Under each end of a flail head a curved sole slides over bumps. The piece asked for here joins that sole to the head's end plate. It must come off on site with a spanner when the sole is worn. 120 a year, one pattern for both ends.

From the front one of two 11 mm holes in the end plate, x to the rear, z up:
- The second hole is at x = 152, z = 0. The end plate's lower edge is at z = -17.
- The sole's upper face runs through (-201, -12), (-91, -56), (154, -56) and (217, -23), with 12 mm radii at the two middle points. The sole is 6 mm thick and 35 mm wide, from 6 mm inside the end plate's outer face to 29 mm outside it.
- A belt cover hangs down to z = 22.
- One sole may take 2.5 kN upward and half of that sideways, among stones.

Sole and end plate both run along the machine, so a flat plate on the end plate's outer face joins them. It is laser-cut from 5 mm S235, and its lower edge follows the sole's upper face, radii included, so the sole can be welded along its length.

The plate is 404 mm long and 71 mm deep. Its top edge is at z = 15, which leaves 7 mm under the belt cover. Two 11 mm holes take M10 bolts, so plate and sole come off together.

Sideways load is the hard case. Pushed outward, the plate hangs on its bolts, and the load acts 62 mm below them: 1,250 x 62 = 78 Nm. The upward load stands 9 mm outside the plate's middle and adds 22 Nm. If half of the plate's length carries this, the stress is 100,000 / 842 = 119 MPa, half the yield.

The model, in build123d:

```python
"""Skid plate. The origin lies 99 behind the front hole and 123 above it, in the middle of the plate's thickness; x runs to the rear and z up."""

from build123d import *

END_LOW = -140
SKID_T = 5
SKID_BOLTS = ((-99, -123), (53, -123))
SOLE = ((-300, -135), (-190, -179), (55, -179), (118, -146))  # its upper face
METRIC = {3: (5.5, 2, 2.4, 0.5, 3.4), 4: (7, 2.8, 3.2, 0.7, 4.5), 5: (8, 3.5, 4.7, 0.8, 5.5), 6: (10, 4, 5.2, 1, 6.6), 8: (13, 5.3, 6.8, 1.25, 9),
          10: (16, 6.4, 8.4, 1.5, 11), 12: (18, 7.5, 10.8, 1.75, 13), 16: (24, 10, 14.8, 2, 17.5)}


def outline(*points):
    """A face from its corners; a third number rounds that corner."""
    with BuildSketch() as face:
        Polygon(*[p[:2] for p in points], align=None)
        for p in points:
            if len(p) > 2 and p[2]:
                fillet(face.vertices().sort_by_distance((*p[:2], 0))[0], p[2])
    return face.sketch


def holes(d, *points):
    """Round holes in the sketch at hand."""
    with Locations(*points):
        Circle(d / 2, mode=Mode.SUBTRACT)


def clear(thread):
    return METRIC[thread][4]


def skid_edge():
    """The sole's upper face."""
    return [SOLE[0], SOLE[1] + (12,), SOLE[2] + (12,), SOLE[3]]


with BuildPart() as plate:
    with BuildSketch(Plane.XZ):
        add(outline((SOLE[0][0] + 10, -108, 6), (SOLE[3][0] - 4, -108, 6), (SOLE[3][0] - 4, END_LOW - 60), (SOLE[0][0] + 10, END_LOW - 60)))
        add(outline((SOLE[0][0], 0), *skid_edge(), (SOLE[3][0], 0)), mode=Mode.INTERSECT)
        holes(clear(10), *SKID_BOLTS)
    extrude(amount=SKID_T / 2, both=True)

result = plate.part
```
